After a transformer's top yoke is on, its coils must be tightened lengthwise. Two identical parts, one turned over on the other, do this at each side of a coil. Datum: the leg's centre line, y to the rear.

1. The pair fills a nominal gap of 8 mm between the end packing of the coil and the clamps above, and must take up at least 1 mm of variation.
2. The packing lies between 32.5 and 65.5 mm from the leg's centre line. The leg's face is at 30 mm and the next coil's space begins at 70 mm.
3. Beside the outer legs only two steel clamps lie above, at y = ±67 to ±71 mm.
4. One part is driven in from the front or rear. It must not slip back under hum.
5. Up to 125 N upward on a pair. Hot air, near live windings.
6. 24,000 a year.

Friction has to hold the pair until varnish locks it, so the slope is only 2°. Its tangent is 0.035, several times less than the friction of laminate on laminate. Driving one part 30 mm further still takes up 1 mm of height.

Each part is 4 mm high at mid-length and tapers from 6.6 to 1.4 mm. Two together make the 8 mm with parallel outer faces. At 150 mm long, the part covers both clamps, which are 142 mm apart over their outer faces. At 38 mm wide, it covers all the packing and some bulge of the coil.

If the upper part alone bridged the clamps, 125 N spread along it would give about 31 MPa at its weakest section, toward the thin end. Glass-polyester laminate bears that cold; its strength hot is to be tested.

Slicing a slab with square and slanted cuts in turn gives the taper directly, with little waste.

The part in FreeCAD (millimetres):

```python
"""Folding wedge. The upper one of a pair bridges both clamps; the lower is driven under it and presses the fillers onto the turns. Origin: the middle of the level face."""

from math import radians, tan

import FreeCAD as App
import Part
from FreeCAD import Vector

BLOCK_W, BLOCK_L, BLOCK_T = 38, 150, 8  # wide enough for all six layers, bulged
FOLDING_ANGLE = 2  # of the wedges over the coils: 30 of travel takes up 1 of height, and friction holds five times the slope

rise = BLOCK_L / 2 * tan(radians(FOLDING_ANGLE))
x = -BLOCK_W / 2
profile = Part.makePolygon([
    Vector(x, -BLOCK_L / 2, 0),
    Vector(x, BLOCK_L / 2, 0),
    Vector(x, BLOCK_L / 2, BLOCK_T / 2 + rise),
    Vector(x, -BLOCK_L / 2, BLOCK_T / 2 - rise),
    Vector(x, -BLOCK_L / 2, 0),
])
wedge = Part.Face(profile).extrude(Vector(BLOCK_W, 0, 0))

result = wedge
Part.show(result)
```
